Two thrusters hang on tube arms, one at each end of a rotary actuator. Design the joint between actuator and arm.

Measured from the actuator's output face: a centring spigot of 20 mm stands out by 4 mm, and two 8 mm dowels by 9 mm, on a 21 mm radius at 0 and 180 degrees. Four M8 threads lie on the same radius at 45 degrees. The arm is an aluminium tube, 68 mm outside and 60 mm inside, to be welded on. Screws can only be reached down the tube. On one side a magnetic code ring, 10 mm wide with a bore of 84.2 mm, has to sit around the joint.

The thruster's axis is 241 mm out and it pushes up to 800 N. The actuator turns with 160 N m. Sea water, painted. Twelve a year, the same for both sides.

The code ring fixes the outside at 84 mm and suggests the thickness: a 10 mm disc carries its full width. The disc is laser cut from 12 mm 6061 plate, at 86 mm across, to leave metal for finishing. At its finished 84 mm it leaves an 8 mm step around the tube for the weld.

Welding pulls a plate out of true, and a laser-cut edge is too coarse for a ring with 0.1 mm of room all round. The face toward the actuator is therefore skimmed afterwards until the disc is 10 mm thick, and the rim is turned to 84 mm. In the same setting the 20 mm pilot, the two 8.1 mm dowel holes and the four 9 mm screw holes are drilled and reamed, square to the finished arm. The holes, the face where the actuator bears on it, and the rim that takes the code ring are masked from the paint, for which their fits have no room. Face and holes go together with sealing compound against the sea water, and the ring is glued on. The border of the face and the other arm's rim are painted.

The dowels carry the turning: 160 N m over 42 mm is 3.8 kN each, or 53 MPa on the 9 mm that they stand in the plate. The screws carry the bending: 800 N at 241 mm is 193 N m, about 3.2 kN on each M8. Their 13 mm heads reach 27.5 mm from the axis and so pass down the 30 mm radius of the tube.

CAD program (CadQuery, mm):

```python
"""Swivel flange."""

from math import cos, radians, sin
import cadquery as cq


def polar(r, angle):
    return (r * cos(radians(angle)), r * sin(radians(angle)))


def circle_of(r, count, start=0):
    return [polar(r, start + 360 * k / count) for k in range(count)]


PLATE = 10
SWIVEL_FLANGE_R = 42
FLANGE_SCREWS, FLANGE_DOWELS, DOWEL_HOLE, PILOT_D = circle_of(21, 4, 45), circle_of(21, 2), 8.1, 20  # output flange of the rotary actuators

result = (
    cq.Workplane("XY")
    .circle(SWIVEL_FLANGE_R)
    .circle(PILOT_D / 2)
    .extrude(PLATE)
    .pushPoints(FLANGE_SCREWS)
    .circle(9 / 2)
    .cutThruAll()
    .pushPoints(FLANGE_DOWELS)
    .circle(DOWEL_HOLE / 2)
    .cutThruAll()
)
```
